A soft cover is needed for the steel handles of a hand cutter, two to a tool and 16,000 a year. Datum is a cross hole near the handle's front. From 23 mm behind it the handle is a channel 11.4 mm wide, tapering to 9.9 mm at its rounded end 150 mm behind; it is about 22 mm deep at the front, 17 mm in the middle and 15 mm at the end. Over its last 65 mm it bends outwards, away from the other handle, by some 5.5 mm. Each open edge has two barbs, 50 and 72 mm behind the datum, which stand out about 0.8 mm and face forwards. A bare or gloved hand squeezes with up to 400 N, mostly near the rear, and mustn't slide forwards. Oil and damp are usual; no electrical rating is asked. The maker has no dipping line.

Dipping is out, so the grip is a TPE moulding, made in two mould halves round a core and stripped off it while soft. One shape serves both handles.

The bore is 0.4 mm smaller all round than the handle. The grip is stretched on from the rear, and the barbs bite into it when it is pulled back. The bore narrows towards its closed end, which helps it off the core.

Outside it is 131 mm long, about 21 mm deep and up to 15.5 mm thick, with corners along most of its length of 4.5 mm on the inner side and 5.9 mm on the outer, where the hand presses, so that the load is spread over the hand. At the front the wall beside the channel is about 2.5 mm. Near the front the outer side swells by some 4.5 mm, which stops the hand from sliding forwards. The rear end is closed and rounded over the steel.

The part in CadQuery (millimetres):

```python
"""Grip."""

import cadquery as cq

BLADE_T = 7
PAWL_T = 5
SHEET = 2
PLAY = 0.1
LOOSE = 0.2
FIT = 0.04
ROOM = PAWL_T + 2 * PLAY
WIDE = BLADE_T + ROOM + 2 * (LOOSE + SHEET)
SPINE = 12.2
SPINE_R = 4
TAIL = [(-23, SPINE, 11.4), (-35, 11.9, 11.3), (-60, 10.1, 11), (-85, 9.4, 10.7), (-110, 10.2, 10.4), (-135, 13, 10.1),
        (-152, 14.2, 9.9)]  # x, spine, width
EDGE = [(-150, 16), (-150, -0.7, 4), (-110, -6.4, 200), (-85, -7.2, 200), (-41, -6.5, 40), (-18.5, -10.7, 30),
        (-6.7, -11.2, 1), (-4.5, -5.9, 2), (1.9, -8.5, 1), (-1.1, -11.4, 0.4)]  # the handle's open edge, from its rear end to a notch ahead of the grip
STRETCH = 0.4
FIXED_END = [(10.8, -11.6, 1), (10.8, 16)]
GRIP = [  # x, inner edge, outer edge, thickness, radius of the inner corners
    (-25.5, -10.8, 13.5, 15.5, 3), (-31, -10.5, 13.9, 15.5, 3.4), (-35.5, -9.9, 14.6, 15.5, 3.7), (-39.5, -9.3, 16.1, 15.5, 4),
    (-43.5, -9, 16.8, 15.5, 4.2), (-47.5, -8.9, 15.6, 15.5, 4.4), (-51.5, -8.9, 13.5, 15.5, 4.5), (-57, -9.1, 12.3, 15.5, 4.5),
    (-66, -9.4, 11.7, 15.4, 4.5), (-80, -9.7, 11.3, 15.2, 4.5), (-95, -9.7, 11.4, 15, 4.5), (-110, -8.8, 12.2, 14.8, 4.5),
    (-125, -7.1, 14, 14.6, 4.5), (-138, -5.2, 15.9, 14.5, 4.5), (-146, -4, 16.7, 14.4, 4.5), (-151, -2.7, 16.2, 13.6, 4.5),
    (-154, -0.6, 14.4, 11, 4), (-155.6, 2, 11.8, 7, 2.8), (-156.2, 4.7, 9, 2.6, 1)]


def round_off(sketch, corners):
    for x, y, radius in (c for c in corners if len(c) == 3):
        sketch = sketch.vertices(cq.selectors.NearestToPointSelector((x, y, 0))).fillet(radius).reset()
    return sketch


def outline(corners):
    points = [c[:2] for c in corners]
    return round_off(cq.Sketch().polygon(points + points[:1]), corners)


def section(sketch, x):
    """The sketch's outer wire, set across the handle at x."""
    return sketch.faces().val().outerWire().moved(cq.Plane.named("YZ", (x, 0, 0)).location)


def channel(inset):
    """The solid that lies by inset within the handle's outer face."""
    sections = []
    for x, spine, width in TAIL:
        depth = 36 - inset
        sketch = cq.Sketch().rect(depth, width - 2 * inset).vertices().fillet(SPINE_R - inset).reset()
        sections.append(section(sketch.moved(cq.Location((spine - inset - depth / 2, 0, 0))), x))
    return cq.Workplane(obj=cq.Solid.makeLoft(sections))


def grip_body():
    sections = []
    for x, inner, outer, thick, radius in GRIP:
        half, lean, back = thick / 2, thick / 60, min(1.3 * radius, 0.42 * thick)
        sketch = outline([(inner, 0), (inner + lean, -half, radius), (outer - lean, -half, back),
                          (outer, 0), (outer - lean, half, back), (inner + lean, half, radius)])
        sections.append(section(sketch, x))
    return cq.Workplane(obj=cq.Solid.makeLoft(sections))


def grip_core():
    """The grip's bore, smaller all round than the handle that it is stretched over."""
    profile = outline(EDGE + FIXED_END).moved(cq.Location((FIT, STRETCH, 0)))
    return cq.Workplane("XY").placeSketch(profile).extrude(WIDE, both=True).intersect(channel(STRETCH))


result = grip_body().cut(grip_core())
```
